The lid of our steriliser weighs about 20 kg, centred about 310 mm from its hinge, so it pulls down with 61 N·m. Two equal springs round the hinge should carry nearly all of that. Each should give about 30 N·m with the lid shut and be almost slack at 80° open, so that the lid can be hung.

Each spring sits on a 38 mm sleeve, with 76 mm of length between the sleeve's flange and the hinge cheek. It works between two 18 mm bars parallel to the hinge. The fixed one is 36.5 mm in front of the axis and 36.5 mm below it, and is pushed down. The other moves with the lid; with the lid shut it is 36.5 mm behind and 36.5 mm above, and is pushed to the rear. A cover plate lies 49 mm above the axis.

The springs sit in room air, sometimes damp. Order 1,200 a year.

A torsion spring fits round the hinge and needs no linkage. This one is coiled from 7 mm spring steel wire, and phosphated and oiled against rust.

With 8.25 turns of 48 mm mean diameter, its rate is 206,000 × 7⁴ / (64 × 48 × 8.25) = 19.5 N·m per radian. Wound 90° with the lid shut, it gives 30.6 N·m. At 80° open only 10° of winding is left, about 3 N·m.

The model shows the spring as it stands with the lid shut, already wound by those 90°. Coiled to that shape, it would carry nothing with the lid shut. It must be coiled a quarter turn slacker: 8 turns of 49.5 mm mean diameter at a pitch of 8.25 mm, with the legs pointing opposite ways. The wire in the coil is as long, so the rate is the same.

Shut, the wire sees 32 × 30,600 / (π × 7³) = 910 MPa, or about 1,020 MPa at the inside of the coil, so it must be true spring wire.

Shutting the lid winds the coil tighter. Even then its 41 mm bore leaves 1.5 mm round the sleeve. A pitch of 8 mm keeps the turns 1 mm apart, and the coil is 73 mm long.

The straight legs reach 44 mm from the axis: 7.5 mm past the bars' centres, but 5 mm short of the cover plate.

The model, in CadQuery:

```python
"""Balance spring, drawn as it stands with the lid shut, wound 90 degrees from its free shape.

Wound about z, the hinge's axis; -x is up and +y is to the rear. Closing the lid winds it tighter.
"""

import cadquery as cq

SPRING_WIRE = 7
SPRING_R = 24
SPRING_TURNS = 8.25
SPRING_PITCH = 8
SPRING_LEG = 44
SPRING_L = SPRING_PITCH * SPRING_TURNS
X = cq.Vector(1, 0, 0)
Y = cq.Vector(0, 1, 0)

coil = cq.Wire.makeHelix(SPRING_PITCH, SPRING_L, SPRING_R).Edges()[0]
start, end = coil.startPoint(), coil.endPoint()
way = coil.tangentAt(1)

# each leg runs flat, with a short tangent arc between it and the coil
low_bend = start - coil.tangentAt(0) - Y
low_tip = low_bend - Y * (SPRING_LEG - 2)
high_bend = end + way - X
high_tip = high_bend - X * (SPRING_LEG - 2)

path = cq.Wire.assembleEdges(
    [
        cq.Edge.makeLine(low_tip, low_bend),
        cq.Edge.makeTangentArc(low_bend, Y, start),
        coil,
        cq.Edge.makeTangentArc(end, way, high_bend),
        cq.Edge.makeLine(high_bend, high_tip),
    ]
)

result = (
    cq.Workplane("XZ", origin=low_tip.toTuple())
    .circle(SPRING_WIRE / 2)
    .sweep(path, isFrenet=True, transition="transformed")
)
```
